- Magnet body of a spring-applied brake. Its coil pulls an armature back against six springs.
- Datum: the mounting plate's rear face, z = 0; the armature is to the rear.
- Plate: 13 mm centring bore; three M2 threads at 14.4 mm radius, 30°, 150° and 270°.
- Shaft: 8.9 mm, turning inside.
- Coil: 17.2 mm inside, 23.8 outside, 14.5 long. Two 1.3 mm wires leave at 90°.
- Springs: 3 mm outside, 11 mm long when fitted, at 14.4 mm radius, every 60° from 0°.
- Armature: 33 mm across, its face at z = 18.6 with the brake shut.
- Spacers: three, 3.8 mm outside, clamped on the pole face by the M2 screws, whose heads lie beyond the armature.
- Surrounding housing: 34.2 mm bore at the armature end.
- Pull needed: 73 N across up to 0.23 mm of gap (0.1 new, 0.03 tolerance, 0.1 wear), with about 265 ampere-turns on a hot coil at low voltage.
- 6,000 a year.

The cup must carry flux and hold a ring-shaped pocket, with the same section all along. Soft iron powder, pressed and sintered, gives both without turning a deep groove in 6,000 parts a year.

The inner pole is the tight spot: 17 mm outside and 9.6 mm in the bore, or 155 mm². A pull of 73 N needs about 0.9 T there, which soft iron carries. Driving that across 0.23 mm at both poles takes some 250 ampere-turns of the 265, which leaves only about 15 for the iron. Its path of about 50 mm takes some 10, at an average of 200 A/m, so the magnet still pulls the armature in, with little to spare. The 3.5 mm floor offers 187 mm² at the inner pole's edge, so it does not choke the flux.

The outside is 33.4 mm, 0.4 mm clear of the housing. Screw holes of 2.5 mm and spring pockets of 3.2 mm are drilled into the outer pole, which has area to spare. The pockets are 10.9 mm deep, so the springs stand out by the 0.1 mm gap.

The pole faces are ground, because they set that gap. A 12.9 mm boss centres the cup, and a 4 mm slot lets the wires out.

The model, in build123d:

```python
"""Magnet cup."""

from math import cos, radians, sin
from build123d import *

LEAD = 0.3
CUP_D, CUP_BORE, CUP_L, CUP_BOSS_D, CUP_BOSS_H, CUP_HOLE = 33.4, 9.6, 18.5, 12.9, 1.5, 2.5
POCKET_ID, POCKET_OD, POCKET_DEPTH, LEAD_SLOT = 17, 24, 15, 4
BRAKE_R, BRAKE_SCREW_ANGLES = 14.4, (30, 150, 270)
SPRINGS = 6
SPRING_FITTED = 11
SPRING_POCKET_D = 3.2
AIR_GAP = 0.1
UP = (Align.CENTER, Align.CENTER, Align.MIN)
DOWN = (Align.CENTER, Align.CENTER, Align.MAX)


def polar(r, angle):
    return r * cos(radians(angle)), r * sin(radians(angle))


def around(r, angles, z=0):
    return [(*polar(r, a), z) for a in angles]


def half_section(points):
    """The (radius, z) outline of a round feature."""
    with BuildSketch(Plane.XZ) as section:
        Polygon(*points, align=None)
    return section.sketch


SPRING_ANGLES = [k * 360 / SPRINGS for k in range(SPRINGS)]
SPRING_POCKET_DEPTH = SPRING_FITTED - AIR_GAP


def coil_pocket():
    with BuildSketch() as pocket:
        Circle(POCKET_OD / 2)
        Rectangle(LEAD_SLOT, CUP_D, align=(Align.CENTER, Align.MIN))
        Circle(POCKET_ID / 2, mode=Mode.SUBTRACT)
    return pocket.sketch


def magnet_cup_blank(pole_stock=0.0):
    with BuildPart() as cup:
        Cylinder(CUP_D / 2, CUP_L + pole_stock, align=UP)
        revolve(half_section([(0, 0), (CUP_BOSS_D / 2, 0), (CUP_BOSS_D / 2, LEAD - CUP_BOSS_H), (CUP_BOSS_D / 2 - LEAD, -CUP_BOSS_H), (0, -CUP_BOSS_H)]), Axis.Z)
        Hole(CUP_BORE / 2)
        extrude(Pos(0, 0, CUP_L - POCKET_DEPTH) * coil_pocket(), CUP_L, mode=Mode.SUBTRACT)
    return cup.part


with BuildPart() as cup:
    add(magnet_cup_blank())
    with Locations(*around(BRAKE_R, BRAKE_SCREW_ANGLES)):
        Hole(CUP_HOLE / 2)
    with Locations(*around(BRAKE_R, SPRING_ANGLES, CUP_L)):
        Cylinder(SPRING_POCKET_D / 2, SPRING_POCKET_DEPTH, align=DOWN, mode=Mode.SUBTRACT)

result = cup.part
```
